A small robot's gearmotor drives a wheel at each end of one shaft. From the shaft's middle, two bushes of 4.03 mm bore and 4 mm length have their inner faces at ±12.25 mm, and the case ends at ±20 mm. Each wheel hub is 12 mm deep with a 4 mm D-bore, 3.5 mm across the flat, and both flats face the same way.

A 1.5 mm spring pin at +8.8 mm, square to the flats, brings in up to 0.25 N·m from a gear. A 0.6 mm E-clip for a 3.2 mm groove sits between −11.3 and −10.7 mm and takes a 10 N push. Another gear spins freely between them. A knock puts 20 N on a hub at 28.25 mm. It turns at 250 rpm indoors, may be 80 mm long at most, and 100,000 are needed a year.

Bushes and hubs both call for 4 mm, so the shaft keeps one diameter throughout and can be ground in a single pass. It is C45 steel wire, cut off and pointed on a cold header, then ground, grooved, milled, drilled and blackened.

It is 69 mm long, so 14.5 mm stands out at each end. The flats take the outer 12.5 mm, enough for the 12 mm hub, and leave 2 mm round next to the case.

The knock bends the shaft with 20 × 14 = 280 N·mm at the nearer bush. At the cross hole, 226 N·mm on what is left of the section gives about 82 MPa. The groove sees about 78 MPa. If the knocked wheel also takes the whole 0.25 N·m, that adds about 30 MPa of shear at the hole and 39 MPa at the groove. The groove is then the weakest place, with about 103 MPa in all against 97 MPa at the hole. Even tripled for the notch, to 309 and 291 MPa, both stay below C45's yield of 340 MPa as normalised.

The groove is 0.65 mm wide for the 0.6 mm clip. The pin hole has a 0.3 mm countersink on the side where the pin enters, and the tips are chamfered 0.4 mm to start a hub.

The part in OpenSCAD (millimetres):

```openscad
// Output shaft.

$fn = 96;

case_width = 30.5;
wall = 2.2;
panel_depth = 0.8;
collar_end_z = 20;
lead_in = 0.3;
face_z = case_width / 2;
floor_z = face_z - panel_depth - wall;
shaft_d = 4;
shaft_exposed = 14.5;
shaft_chamfer = 0.4;
flat_across = 3.5;
flat_length = 12.5;
shaft_tip_z = collar_end_z + shaft_exposed;
end_play = 0.15;
shaft_washer = [4.3, 9, 0.8];  // bore, outside, thickness
drive_pin_d = 1.5;
drive_pin_z = 8.8;
groove_d = 3.2;
groove_width = 0.65;
clip_thickness = 0.6;
thrust_z = floor_z - end_play;
clip_z = shaft_washer[2] - thrust_z;
groove_z = clip_z + (clip_thickness - groove_width) / 2;
eps = 0.01;

module washer(hole_d, outer_d, thickness) {
    linear_extrude(thickness)
        difference() {
            circle(d = outer_d);
            circle(d = hole_d);
        }
}

module chamfered_rod(d, length, chamfer) {
    r = d / 2;
    z = length / 2;
    rotate_extrude()
        polygon([
            [0, -z],
            [r - chamfer, -z],
            [r, -z + chamfer],
            [r, z - chamfer],
            [r - chamfer, z],
            [0, z]
        ]);
}

// Countersunk at 90 degrees, going down from z = 0
module countersunk_hole(d, sink_d, depth) {
    translate([0, 0, -depth])
        cylinder(d = d, h = depth + eps);
    translate([0, 0, -sink_d / 2])
        cylinder(r1 = 0, r2 = sink_d / 2 + eps, h = sink_d / 2 + eps);
}

difference() {
    chamfered_rod(shaft_d, 2 * shaft_tip_z, shaft_chamfer);

    // Groove of the E-clip and hole of the drive pin
    translate([0, 0, groove_z])
        washer(groove_d, 2 * shaft_d, groove_width);
    translate([shaft_d / 2, 0, drive_pin_z])
        rotate([0, 90, 0])
            countersunk_hole(drive_pin_d, drive_pin_d + 2 * lead_in, 2 * shaft_d);

    // Flats at both ends
    for (side = [0, 1])
        mirror([0, 0, side])
            translate([flat_across - shaft_d / 2, -shaft_d / 2 - eps, shaft_tip_z - flat_length])
                cube([shaft_d, shaft_d + 2 * eps, flat_length + eps]);
}
```
